- Covers a small circuit board on a larger one, holds it down and leads its heat away.
- Datum: the larger board's top face and the small board's centre.
- Small board: 50 × 44 mm, 1.6 thick, underside at 6 mm on two spacer sleeves. Parts on top are up to 3.5 mm high.
- Screws: M3 × 14, from under the larger board, which is 1.6 mm thick. They pass both boards at (20, 17) and (−20, −17).
- Neighbouring modules stand 64 mm apart in x.
- Heat: about 3 W.
- Inside a drained drone nose: damp air, shaking.
- 90,000 a year.

One piece has to be lid, clamp and cooler, so metal is the choice: A380, die-cast. The case is 57 × 51 mm and leaves 7 mm to the next module. Its walls are 2 mm and have draft inside and out.

Two 7 mm bosses reach down to 7.6 mm, the small board's top face. The screws pull them onto the board, so the same two screws hold case, board and sleeves. The walls end 0.4 mm above the larger board, so that the bosses always land first. If the walls reached down to it, a board 0.16 mm thin, a sleeve 0.1 mm short and 0.1 mm of scatter in the casting would stop the bosses 0.36 mm clear, and the screws would have to bend the larger board to grip the small one. 12.4 mm of screw stands above the larger board's face, of which 4.8 mm engages in the boss.

Each boss continues 3 mm above the lid, so the blind M3 hole doesn't break through and let water in.

The lid's underside is at 14 mm, which leaves 6.4 mm above the board for its parts. Five fins, 2.2 mm thick and 5 mm high, add surface for the heat.

Through air alone, little of the heat would reach them: the tallest parts end 2.9 mm below the lid, and the air over the whole board carries only 0.02 W/K across that gap. So a soft thermal pad fills it over the hot parts, 3.5 mm thick on a part 3.5 mm high and thicker by as much as a part is lower. It is laid on before the case, and the two screws squeeze it. At 3 W/(m·K), 20 × 20 mm of it squeezed to 2.9 mm passes the 3 W with a difference of 7 K.

The model, in CadQuery:

```python
"""Module case."""

import math
import cadquery as cq

PITCH = {2.5: 0.45, 3: 0.5, 4: 0.7, 5: 0.8, 6: 1, 8: 1, 12: 1, 16: 1}  # M8, M12 and M16 are fine threads
BOARD_T = 1.6
MODULE_BOARD = (50, 44)
MODULE_GAP = 6
MODULE_SCREWS = [(20, 17), (-20, -17)]
MODULE_H = 16
WALL_GAP = 0.4  # between the walls and the larger board, so that the bosses land first


def oblong(width, height, radius):
    return cq.Sketch().rect(width, height).vertices().fillet(radius)


def boss(d, start, end, at=(0, 0), draft=0):
    """A cylinder that is d across at start and narrows by the draft toward end."""
    length = abs(end - start)
    tip = d / 2 - length * math.tan(math.radians(draft))
    return cq.Solid.makeCone(d / 2, tip, length, cq.Vector(*at, start), cq.Vector(0, 0, end - start))


def module_case_casting():
    """A finned lid that stands on the small board and holds it. A thermal pad links the hot parts to it."""
    width, height = MODULE_BOARD[0] + 7, MODULE_BOARD[1] + 7
    case = (
        cq.Workplane("XY", origin=(0, 0, WALL_GAP))
        .placeSketch(oblong(width, height, 5))
        .extrude(MODULE_H - WALL_GAP, taper=2)
    )
    pocket = cq.Workplane("XY").placeSketch(oblong(width - 4, height - 4, 3)).extrude(MODULE_H - 2, taper=2.5)
    case = case.cut(pocket)
    for at in MODULE_SCREWS:
        case = case.union(cq.Workplane(obj=boss(7, MODULE_H - 1, MODULE_GAP + BOARD_T, at, 2)))
    fins = (
        cq.Workplane("XY", origin=(0, 0, MODULE_H))
        .rarray(6, 1, 5, 1)
        .rect(2.2, MODULE_BOARD[1])
        .extrude(5, taper=3)
    )
    case = case.union(fins)
    for at in MODULE_SCREWS:
        case = case.union(cq.Workplane(obj=boss(7, MODULE_H, MODULE_H + 3, at, 3)))
    return case


def room(at, d, depth):
    """A tapped hole, with the deeper drill that goes in first."""
    drill, drill_depth = d - PITCH[d], depth + 2 * PITCH[d]
    return (
        cq.Workplane("XZ", origin=at)
        .polyline([
            (0, -1),
            (d / 2, -1),
            (d / 2, depth),
            (drill / 2, depth),
            (drill / 2, drill_depth),
            (0, drill_depth + 0.3 * drill),
        ])
        .close()
        .revolve(360, (0, 0, 0), (0, 1, 0))
    )


result = module_case_casting()
for x, y in MODULE_SCREWS:
    result = result.cut(room((x, y, MODULE_GAP + BOARD_T), 3, 8))
```
